The thin plastic nose of a spraying drone needs a holder that ties its floor to the frame plate above, at the nose's rear edge. Taking the plate's underside and the aircraft's middle as datum, two M4 bolts come through the plate 45 mm to each side; straight below that line the inner face of the nose floor lies 53 mm down and rises forward at 4°, and two M3 screws enter from below, 70 mm to each side, where no hand can reach inside. The floor is 226 mm wide inside, the load is the nose skin's weight of under 1 kg at twice gravity, the air carries spray mist, and 4,000 pieces are made a year.

Less than 20 N hangs on this piece, so stiffness in handling matters more than strength, and 2 mm 5052-H32 sheet is enough. It is laser cut and bent into a channel open to the front, 216 mm long, which leaves 5 mm at each side of the nose floor.

The upper flange lies flat under the plate and has two 4.5 mm holes for the M4 bolts. The lower flange is bent to the floor's 4°, so the screws pull the plastic against a parallel face and don't distort it. Its two 4.2 mm holes take pressed-in M3 clinch nuts, because nobody can hold a loose nut there. Both flanges are 22 mm deep, with the holes 8 mm from the free edge. The inside bend radius equals the sheet thickness. It is anodised against the mist.

The part in OpenSCAD (millimetres):

```openscad
// Front bulkhead, where it sits in the aircraft: the plate's underside is z = 260,
// the two M4 bolts stand at y = -319, x = 0 is the middle, and the nose points to -y.

$fn = 96;
eps = 0.01;

ARM_Z = 290;
SOCKET_H = 27;
PLATE_T = 3;
LOWER_TOP = ARM_Z - SOCKET_H;
LOWER_Z = LOWER_TOP - PLATE_T;
SHEET_T = 2;
CHIN_Y = -306;
CHIN_BOLTS = [[-45, -319], [45, -319]];
CHIN_SCREW = [70, -319];
NOSE_WALL = 2;
NOSE_REAR = -304;
BELLY_Z = 204;
BELLY_SLOPE = 4;
CLINCH_D = 4.2;
WIDTH = 216;
FLANGE = 21;

HALF_T = SHEET_T / 2;
BEND_R = 1.5 * SHEET_T;  // on the centre line: an inside radius of SHEET_T
CHIN_Z = BELLY_Z + (NOSE_WALL + HALF_T) / cos(BELLY_SLOPE);

function belly_rise(y) = (NOSE_REAR - y) * tan(BELLY_SLOPE);
function on_belly(x, y) = [x, y, BELLY_Z + belly_rise(y)];
function polar(r, a) = r * [cos(a), sin(a)];
function arc(c, r, a0, a1, n = $fn / 4) =
    [for (i = [0:n]) c + polar(r, a0 + (a1 - a0) * i / n)];
function reversed(v) = [for (i = [len(v) - 1:-1:0]) v[i]];

// One face of the folded sheet in (y, z), at distance d outside the centre line.
function chin_face(d) =
    let (
        y = CHIN_Y - BEND_R,
        tip = CHIN_Y - FLANGE,
        down = -90 - BELLY_SLOPE,
        top_bend = [y, LOWER_Z - HALF_T - BEND_R],
        belly_bend = [y, CHIN_Z + belly_rise(y) + BEND_R / cos(BELLY_SLOPE)]
    )
    concat(
        [[tip, LOWER_Z - HALF_T + d]],
        arc(top_bend, BEND_R + d, 90, 0),
        arc(belly_bend, BEND_R + d, 0, down),
        [[tip, CHIN_Z + belly_rise(tip)] + polar(d, down)]
    );

module chin_blank() {
    difference() {
        rotate([90, 0, 90])
            linear_extrude(WIDTH, center = true)
                polygon(concat(chin_face(HALF_T), reversed(chin_face(-HALF_T))));

        for (p = CHIN_BOLTS)
            translate([p[0], p[1], LOWER_Z - SHEET_T - eps])
                cylinder(d = 4.5, h = SHEET_T + 2 * eps);
    }
}

// Square to the belly, through the lower flange.
module chin_holes() {
    for (side = [-1, 1])
        translate(on_belly(side * CHIN_SCREW[0], CHIN_SCREW[1]))
            rotate([-BELLY_SLOPE, 0, 0])
                translate([0, 0, NOSE_WALL - 1])
                    cylinder(d = CLINCH_D, h = 4 + 1);
}

difference() {
    chin_blank();
    chin_holes();
}
```
